Through a hatch in a robot's 3 mm shelf, 234 mm wide and 334 long with 6 mm corners, a battery and a laser scanner are lifted out; a lid must close the part of it from the front edge to a wall 80 mm behind the scanner's axis, which is the hatch's centre and the datum. The scanner stays in place and comes up through the lid, 155 mm wide, round in front and straight-sided behind, and since it looks out just above the shelf, nothing may stand proud. M4 nuts wait on tabs at ±99, ±71, level with the shelf's underside, a battery strap lies 3.5 mm below the shelf's top, a hand may press on the front edge with 50 N, and the lid has to leave forwards through a slot 51 mm high; 150 a year.

Because the lid leaves forwards while the scanner stays, its opening can't be a closed hole. It is a U, 159 wide, open at the rear, which leaves 2 mm beside the scanner. A leg 37 wide remains on each side and carries the screws.

A flat 3 mm sheet of 5052-H32, laser-cut and powder coated, lies on the tabs flush with the shelf and 0.5 above the strap. The four M4 screws are countersunk, so that nothing rises into the scanner's view. The outline is 233 wide and 246 long, 0.5 clear of hatch and wall.

The front edge overhangs the screws by 95 mm. A hand's 50 N gives 4.8 N m there, on the roughly 143 mm of sheet that opening and screw holes leave: about 22 MPa. No stiffening fold is needed.

The model, in FreeCAD:

```python
"""Hatch lid."""

import FreeCAD as App
import Part
from FreeCAD import Vector
import math

THICK = 3
CLEAR = {2.5: 2.9, 3: 3.4, 4: 4.5, 5: 5.5, 6: 6.6}
SUNK_D = {4: 8.96, 6: 13.44}  # ISO 10642 heads
PANEL_GAP = 0.5
HATCH, HATCH_R = (234, 334), 6  # batteries and scanner lift out through the shelf
LID_SCREWS = (198, 142)
SCANNER_W = 155
WALL_Y = 80

x = HATCH[0] / 2 - PANEL_GAP
front = -HATCH[1] / 2 + PANEL_GAP
back = WALL_Y - PANEL_GAP
slot_r = (SCANNER_W + 4) / 2
mid = HATCH_R * (1 - math.sqrt(0.5))  # corner arc's midpoint, in from the sides

p1 = Vector(-x + HATCH_R, front, 0)
p2 = Vector(x - HATCH_R, front, 0)
p3 = Vector(x, front + HATCH_R, 0)
p4 = Vector(x, back, 0)
p5 = Vector(slot_r, back, 0)
p6 = Vector(slot_r, 0, 0)
p7 = Vector(-slot_r, 0, 0)
p8 = Vector(-slot_r, back, 0)
p9 = Vector(-x, back, 0)
p10 = Vector(-x, front + HATCH_R, 0)

outline = Part.Wire([
    Part.LineSegment(p1, p2).toShape(),
    Part.Arc(p2, Vector(x - mid, front + mid, 0), p3).toShape(),
    Part.LineSegment(p3, p4).toShape(),
    Part.LineSegment(p4, p5).toShape(),
    Part.LineSegment(p5, p6).toShape(),
    Part.Arc(p6, Vector(0, -slot_r, 0), p7).toShape(),
    Part.LineSegment(p7, p8).toShape(),
    Part.LineSegment(p8, p9).toShape(),
    Part.LineSegment(p9, p10).toShape(),
    Part.Arc(p10, Vector(-x + mid, front + mid, 0), p1).toShape(),
])
lid = Part.Face(outline).extrude(Vector(0, 0, THICK))

hole_r, head_r = CLEAR[4] / 2, SUNK_D[4] / 2
sink = head_r - hole_r  # 90 degree countersink
for sx in (-1, 1):
    for sy in (-1, 1):
        pos = Vector(sx * LID_SCREWS[0] / 2, sy * LID_SCREWS[1] / 2, 0)
        lid = lid.cut(Part.makeCylinder(hole_r, THICK, pos))
        lid = lid.cut(Part.makeCone(hole_r, head_r, sink, pos + Vector(0, 0, THICK - sink)))

result = lid
Part.show(result)
```
